A 6.5 mm cable comes down through a 16.5 mm hole in a 25 mm thick plate on a lift carriage, and has to be kept taut while the lifting chains stretch and wear. A part sliding in that hole must grip the cable by a bought gland with an M16 x 1.5 stud, 8 long, and be pushed down by a coil spring under the plate (22 outside, 18.4 inside, 100 free, 75 fitted, 1 N/mm). It may travel 40 up and 5 down from there and must stop at both ends without the spring going solid at 27; 300 are wanted a year.

Everything here is round and on one axis, so I turn it from S355 bar. A 16 mm stem slides in the plate's hole, and an 11 mm bore lets the cable through with room to spare.

The 26 mm head carries the spring and holds the gland in an M16 x 1.5 thread, so the cable is gripped on the axis and the spring doesn't tilt the sleeve.

Next to the head the stem is 18 thick for 35 mm. This centres the spring, and its shoulder meets the plate after 40 of travel, with the spring at 35, well short of solid. Downward, a circlip in a groove near the stem's top lands on the plate after 5.

The spring therefore pulls with 20 to 65 N over the whole range. Zinc plating protects the sliding stem.

CAD program (CadQuery, mm):

```python
"""Tension sleeve. Slides in the chain bridge. The carriage cable is gripped in its head, and the spring on z = 0 keeps it taut."""

import cadquery as cq

CIRCLIP = {16: (15.2, 1, 2.2), 30: (28.6, 1.5, 3.5), 40: (37.5, 1.75, 4.4)}  # DIN 471: groove, thickness, width
TAKE_UP, TAKE_UP_STEM, TAKE_UP_HEAD, TAKE_UP_BORE = (-5, 40), 16, (26, 16), 11  # travel: the chains' stretch and 2% of wear
SPRING_WIRE = 1.8
SPRING_D = 22
SPRING_L = 75
BRIDGE_T = 25


def turned(profile):
    """Revolves (diameter, z) points about z."""
    return cq.Workplane("XZ").polyline([(d / 2, z) for d, z in profile]).close().revolve(360, (0, 0, 0), (0, 1, 0))


def clip_groove(shaft, z, fit):
    groove, thickness, _ = CIRCLIP[shaft]
    return [(shaft - fit, z), (groove, z), (groove, z + thickness + 0.1), (shaft - fit, z + thickness + 0.1)]


TAKE_UP_CLIP_Z, TAKE_UP_SHOULDER = SPRING_L + BRIDGE_T - TAKE_UP[0], (SPRING_D - 2 * SPRING_WIRE - 0.4, SPRING_L - TAKE_UP[1])
TAKE_UP_END = TAKE_UP_CLIP_Z + 4
TAKE_UP_PROFILE = [(0, -TAKE_UP_HEAD[1]), (TAKE_UP_HEAD[0] - 1, -TAKE_UP_HEAD[1]), (TAKE_UP_HEAD[0], 0.5 - TAKE_UP_HEAD[1]), (TAKE_UP_HEAD[0], 0), (TAKE_UP_SHOULDER[0], 0), TAKE_UP_SHOULDER, (TAKE_UP_STEM - 0.02, TAKE_UP_SHOULDER[1]),
                   *clip_groove(TAKE_UP_STEM, TAKE_UP_CLIP_Z, 0.02), (TAKE_UP_STEM - 0.02, TAKE_UP_END - 0.5), (TAKE_UP_STEM - 1, TAKE_UP_END), (0, TAKE_UP_END)]

result = (
    turned(TAKE_UP_PROFILE)
    .faces("<Z")
    .workplane(origin=(0, 0, 0))
    .cboreHole(TAKE_UP_BORE, 16, TAKE_UP_HEAD[1] - 3)
)
```
